A camera gimbal hangs on four rubber balls, and this is the part they hang from. Origin on the gimbal's upright axis, y to the rear.

From above, four M3 bolts on a 45 mm square hold it 4 mm below a steel plate. The balls sit on a 65 mm square. Each has an 8 mm neck, grooved for a 1.5 mm panel, and a 12 mm lip that is squeezed through by hand. Together they carry about 0.3 kg.

The stand's arm ends at the same height as this part: 25.4 mm wide, its end 31.5 mm behind the axis. Below, a controller's plugs reach 27 to 30 mm from the axis to the left, right and rear, and a technician has to get at them. 100 a year.

The balls' groove decides the thickness: 1.52 mm sheet, in 5052 aluminium. The plate is laser-cut, then tumbled, because a sharp hole edge would cut the rubber as it is pushed through. Black anodising finishes it.

A plain square round the balls would be 80 mm wide and reach 40 mm to the rear, into the end of the arm. So the middle is only 56 mm square, its edge 28 mm from the axis, and four ears carry the balls at the corners. That also leaves the sides open to the controller's plugs.

Each ear is 15 mm across, 1.5 mm more than the ball's lip all round, on a neck 12 mm wide with rounded corners. A ball's share of 0.75 N, 14 mm from the nearest bolt, bends the neck with about 2 MPa.

The bolts have 3.4 mm holes. The middle has a 36 mm square window.

The part in build123d (millimetres):

```python
"""Top plate."""

import math
from build123d import *

CLEAR = {2: 2.6, 3: 3.4, 5: 5.5}  # clearance holes
ALU = 1.52  # aluminium gauge
BOLT_SQUARE = 45
DECK, EAR_D, EAR_NECK, EAR_BLEND = 56, 15, 12, 2
TOP_WINDOW = 36
DAMPER_SQUARE = 65
DAMPER_NECK = 8


def square(pitch):
    return [(sx * pitch / 2, sy * pitch / 2) for sx in (-1, 1) for sy in (-1, 1)]


def damper_deck():
    with BuildSketch() as deck:
        Rectangle(DECK, DECK)
        for angle in (45, -45):
            SlotCenterToCenter(DAMPER_SQUARE * math.sqrt(2), EAR_NECK, rotation=angle)
        with Locations(*square(DAMPER_SQUARE)):
            Circle(EAR_D / 2)
        fillet(deck.vertices().filter_by(lambda v: abs(max(abs(v.X), abs(v.Y)) - DECK / 2) < 0.01), 2 * EAR_BLEND)
        necks = [v for v in deck.vertices() if abs(math.dist((abs(v.X), abs(v.Y)), (DAMPER_SQUARE / 2, DAMPER_SQUARE / 2)) - EAR_D / 2) < 0.01 and abs(abs(abs(v.X) - abs(v.Y)) - EAR_NECK / math.sqrt(2)) < 0.01]
        fillet(necks, EAR_BLEND)
        with Locations(*square(DAMPER_SQUARE)):
            Circle(DAMPER_NECK / 2, mode=Mode.SUBTRACT)
    return deck.sketch


def top_plate_outline():
    deck = damper_deck()
    with BuildSketch() as top:
        add(deck)
        RectangleRounded(TOP_WINDOW, TOP_WINDOW, 5, mode=Mode.SUBTRACT)
        with Locations(*square(BOLT_SQUARE)):
            Circle(CLEAR[3] / 2, mode=Mode.SUBTRACT)
    return top.sketch


outline = top_plate_outline()
thick = ALU

with BuildPart() as part:
    extrude(outline, amount=thick)

result = part.part
```
